- Two of these lie side by side under a robot's tool plate and carry a sack gripper at each end.
- Datum: the middle of the part's length.
- Above: a 15 mm plate, 420 mm long, with M8 screws at ±70 and ±185 mm.
- Below: four cross beams, 45 mm wide, centred at ±252.5 and ±467.5 mm. Each has a slot along its top that takes M8 slot nuts.
- The plate lies 45 mm above the beams.
- Load per part: 900 N at each end, centred 360 mm from the middle, with the robot's swing included.
- Integrators may want to shift the plate's screws along the part.
- 600 a year; keep the cost low.

The gap of 45 mm and the wish for movable screws point to a stock slotted profile, 45 x 45 mm with 10 mm slots. It needs only sawing and a few holes, where a machined bar would need every thread cut. The length of 980 mm ends flush with the outer beams.

The plate hangs the rail from slot nuts in its upper slot, which slide in from the ends. For the beams, four screws pass down through the rail into the beams' own nuts. Their heads sit in 14 mm counterbores, 14 mm deep. The seat then lies just under the slot's floor, in solid metal, and no head stands above the face under the plate.

From the last plate screw, 900 N acts on a 175 mm lever. That is 158 N m, about 20 MPa in this section, and the end sinks roughly 0.3 mm. Such profile is sold anodised, which slows corrosion, though damp cement or lime dust eats the layer.

CAD program (CadQuery, mm):

```python
"""Rail."""

import cadquery as cq

CLEAR = {4: 4.5, 5: 5.5, 6: 6.6, 8: 9, 10: 11, 12: 13.5, 16: 17.5, 20: 22}

BAR = 45
SLOT_W = 10
SLOT_LIP = 4
SLOT_DEEP = 13
RAIL_L = 980
BEAM_Y = 107.5
GRIPPER_Y = 360


def bar_section():
    """Outline of the slotted profile."""
    h, mouth = BAR / 2, SLOT_W / 2
    half = [(h, 1.5 - h), (h, -mouth), (h - SLOT_LIP, -mouth), (h - SLOT_LIP, -10.5), (h - 8.5, -10.5), (h - SLOT_DEEP, -6)]
    quarter = half + [(u, -v) for u, v in reversed(half)]
    return [(u * c - v * s, u * s + v * c) for c, s in ((1, 0), (0, 1), (-1, 0), (0, -1)) for u, v in quarter]


def slotted_bar(length):
    return (
        cq.Workplane("XZ", origin=(0, 0, BAR / 2))
        .polyline(bar_section())
        .close()
        .rarray(33, 33, 2, 2)
        .rect(6.5, 6.5)
        .moveTo(0, 0)
        .polygon(12, 10)
        .extrude(length / 2, both=True)
    )


screw_spots = [(0, a * GRIPPER_Y + b * BEAM_Y) for a in (-1, 1) for b in (-1, 1)]

rail = (
    slotted_bar(RAIL_L)
    .copyWorkplane(cq.Workplane("XY", origin=(0, 0, BAR)))
    .pushPoints(screw_spots)
    .cboreHole(CLEAR[8], 14, 14)
)

result = rail
```
